An air cylinder works a rocking lever. Both its ends need a hinged mount, and one design should do for the two: 400 a year.

The cylinder has eyes 20 mm across and 14 mm wide, for 8 mm pins. It pushes with up to 295 N. One mount sits on a fixed bracket, the other on the lever's end face, which is 50 mm square; centre the mount on it.

As the lever swings, the rod leans up to 38° from parallel with that end face, toward it. The rod carries a lock nut 14 mm across flats, from 34 to 38 mm from the pin, which must not strike the lever's edge. At the other end the barrel is 40 mm square and starts 24 mm from its pin. It leans at least 12° away from the bracket.

The pins must end up parallel to the lever's pivot, or the cylinder binds.

How far the pin stands off the face matters more than strength. At 32 mm, the lever's edge is 10 mm from the rod's axis at full lean, and the nut's corners reach 8.1 mm, so about 2 mm remain. The barrel clears the flange by more than 10 mm.

The foot is milled from one piece of 6061. Two cheeks, 5.9 mm thick, leave a 14.2 mm slot for the eye. The force runs mainly along the face, so the cheeks widen from an 11 mm radius at the pin to 36 mm at the flange. There 295 x 26 / 2,550 gives 3 MPa.

The flange is 36 x 50 x 6 mm and covers the lever's width. Four M5 screws, 22 by 37 mm apart, sit outside the cheeks, where a key reaches them.

Screws in clearance holes wouldn't keep the pin parallel, so two 4 mm dowels, 37 mm apart, set the foot square. The pin is pressed into a 7.98 mm reamed hole and can't wander out.

CAD program (CadQuery, mm):

```python
"""Clevis foot."""

import math
import cadquery as cq

CLEAR = {3: 3.4, 4: 4.5, 5: 5.5, 6: 6.6, 8: 9}
SLIP = 0.04
LEVER = 50
CYLINDER_PIN = 8
CLEVIS_FLANGE, CLEVIS_HEIGHT, CLEVIS_WIDTH, CLEVIS_NOSE, CLEVIS_BOLTS = (36, LEVER, 6), 32, 26, 11, (22, 37)
EYE, EYE_PLAY, CLEVIS_PIN = (20, 14), 0.2, (4, 12)  # the cylinder's eyes; two dowels set each clevis foot square

long, wide, thick = CLEVIS_FLANGE
root = (long / 2, thick - CLEVIS_HEIGHT)
angle = math.atan2(root[1], root[0]) + math.acos(CLEVIS_NOSE / math.hypot(*root))
nose = (CLEVIS_NOSE * math.cos(angle), CLEVIS_HEIGHT + CLEVIS_NOSE * math.sin(angle))

flange = cq.Workplane("XY").box(long, wide, thick, centered=(True, True, False))
cheeks = (
    cq.Workplane("XZ")
    .moveTo(-nose[0], nose[1])
    .lineTo(-long / 2, thick)
    .lineTo(long / 2, thick)
    .lineTo(*nose)
    .threePointArc((0, CLEVIS_HEIGHT + CLEVIS_NOSE), (-nose[0], nose[1]))
    .close()
    .extrude(CLEVIS_WIDTH / 2, both=True)
)
slot = cq.Workplane("XY", origin=(0, 0, thick)).box(
    long, EYE[1] + EYE_PLAY, 2 * CLEVIS_HEIGHT, centered=(True, True, False)
)
pin = (
    cq.Workplane("XZ", origin=(0, 0, CLEVIS_HEIGHT))
    .circle((CYLINDER_PIN - 0.02) / 2)
    .extrude(CLEVIS_WIDTH / 2, both=True)
)

foot = flange.union(cheeks).cut(slot).cut(pin)
foot = (
    foot.faces("<Z").workplane(origin=(0, 0, 0))
    .rarray(*CLEVIS_BOLTS, 2, 2)
    .hole(CLEAR[5], thick)
)
foot = (
    foot.faces("<Z").workplane(origin=(0, 0, 0))
    .pushPoints([(0, side * CLEVIS_BOLTS[1] / 2) for side in (-1, 1)])
    .hole(CLEVIS_PIN[0] + SLIP, thick)
)

result = foot
```
